- Upright of a low steel trestle under a pallet conveyor. Two stand under each cross beam.
- Heights from the floor: the beam's underside is at 225, and the top of the foot plate at 50. The beam is 50 wide.
- The levelling screw stands 55 to one side of the leg's axis, so that a spanner reaches it.
- A flat brace, 80 high, joins each pair of legs at a height of 110.
- Load: a 9 kN pallet right over one beam, shared by two legs, plus the conveyor itself. Take 5 kN a leg.
- 400 a year.

The offset levelling screw matters more than the weight. 5 kN at 55 mm bends the leg with 275 N m, so I want a closed section rather than a flat or an angle.

A 50 x 50 x 4 square tube with rounded corners has 709 mm² and a section modulus of 9,830 mm³. That gives 7 MPa from the load and 28 from bending, 35 MPa together, which mild steel takes easily. The width also matches the beam, so the weld runs along flush sides.

The length is what remains between foot plate and beam: 225 - 50 = 175. Both ends are sawn square and there are no holes, because beam, foot plate and brace are all welded on. A saw stop sets the length for the whole batch.

The model, in FreeCAD:

```python
"""Conveyor leg. It stands along z, with its lower end at z = 0, which is 50 above the floor."""

import FreeCAD as App
import Part
from FreeCAD import Vector

RAIL_LOW = 325
BEAM = (50, 100, 5)
LEG_TUBE = (50, 50, 4)
LEG_LIFT = 30
LEG_TAB = 20


def rounded_bar(wide, high, radius, length):
    """A solid bar along z, centred on the axis, with rounded long edges."""
    bar = Part.makeBox(wide, high, length, Vector(-wide / 2, -high / 2, 0))
    long_edges = [e for e in bar.Edges if abs(e.Vertexes[0].Z - e.Vertexes[1].Z) > length / 2]
    return bar.makeFillet(radius, long_edges)


def sawn(section, length):
    """A length of stock along z: (wide, high, wall)."""
    wide, high, wall = section
    outside = rounded_bar(wide, high, 1.5 * wall, length)
    inside = rounded_bar(wide - 2 * wall, high - 2 * wall, wall / 2, length)
    return outside.cut(inside)


def make_conveyor_leg():
    return sawn(LEG_TUBE, RAIL_LOW - BEAM[1] - LEG_LIFT - LEG_TAB)


result = make_conveyor_leg()
Part.show(result)
```
